- Guides the lower tube of a drone's telescopic leg inside the upper one. Each leg has two rings, fixed to the lower tube.
- Lower tube: 25 mm outside. Upper tube: 27.6 mm bore, anodised aluminium.
- Datum: the upper tube's lower end. Fully drawn out, the tubes overlap by 100 mm; one ring sits at each end of that overlap.
- The lower ring also ends the travel, on a shoulder with a 25.5 mm bore.
- Travel is 110 mm, by hand, with grit and damp about.
- A hard landing bends the leg with 15 N m at the lower ring and pushes it sideways with 69 N.
- Twenty a year.

There is only 1.3 mm between the tubes, so the ring is a thin sleeve turned from aluminium tube: 27.3 mm outside, 25.2 mm inside, 1.05 mm of wall. That leaves 0.3 mm of play in the upper tube and a 0.2 mm gap for epoxy on the lower one.

Its length is 15 mm, which puts the two rings' middles 85 mm apart. The landing moment then gives 15 / 0.085 = 176 N at the upper ring and about 245 N at the lower. Over 27.3 x 15 mm that is 0.6 MPa.

Bare aluminium galls on bare aluminium, but the upper tube's bore is anodised and the ring moves only by hand, so it is left plain. A 0.5 mm chamfer on one outer edge leads it into the bore.

The part in build123d (millimetres):

```python
"""Leg ring."""

from build123d import *

BOND = 0.2  # epoxy gap on a diameter
LEAD_IN = 0.5
LEG_D = 30
LEG_WALL = 1.2
SHIN_D = 25
LEG_RING_H = 15
UP, DOWN = (Align.CENTER, Align.CENTER, Align.MIN), (Align.CENTER, Align.CENTER, Align.MAX)


def holes(places, d, depth, lead_in=0):
    """Holes down the z of each place, with a 90 degree mouth."""
    with Locations(*places):
        Cylinder(d / 2, depth, align=DOWN, mode=Mode.SUBTRACT)
        if lead_in:
            Cone(d / 2, d / 2 + lead_in, lead_in, align=DOWN, mode=Mode.SUBTRACT)


def rim(part, d, z):
    """The round edges of that diameter at that height."""
    return part.edges().filter_by(GeomType.CIRCLE).filter_by(lambda e: abs(2 * e.radius - d) < 0.01 and abs(e.arc_center.Z - z) < 0.01)


outside = LEG_D - 2 * LEG_WALL - 0.3
with BuildPart() as ring:
    Cylinder(outside / 2, LEG_RING_H, align=UP)
    chamfer(rim(ring, outside, LEG_RING_H), LEAD_IN)
    holes([(0, 0, LEG_RING_H)], SHIN_D + BOND, LEG_RING_H)

result = ring.part
```
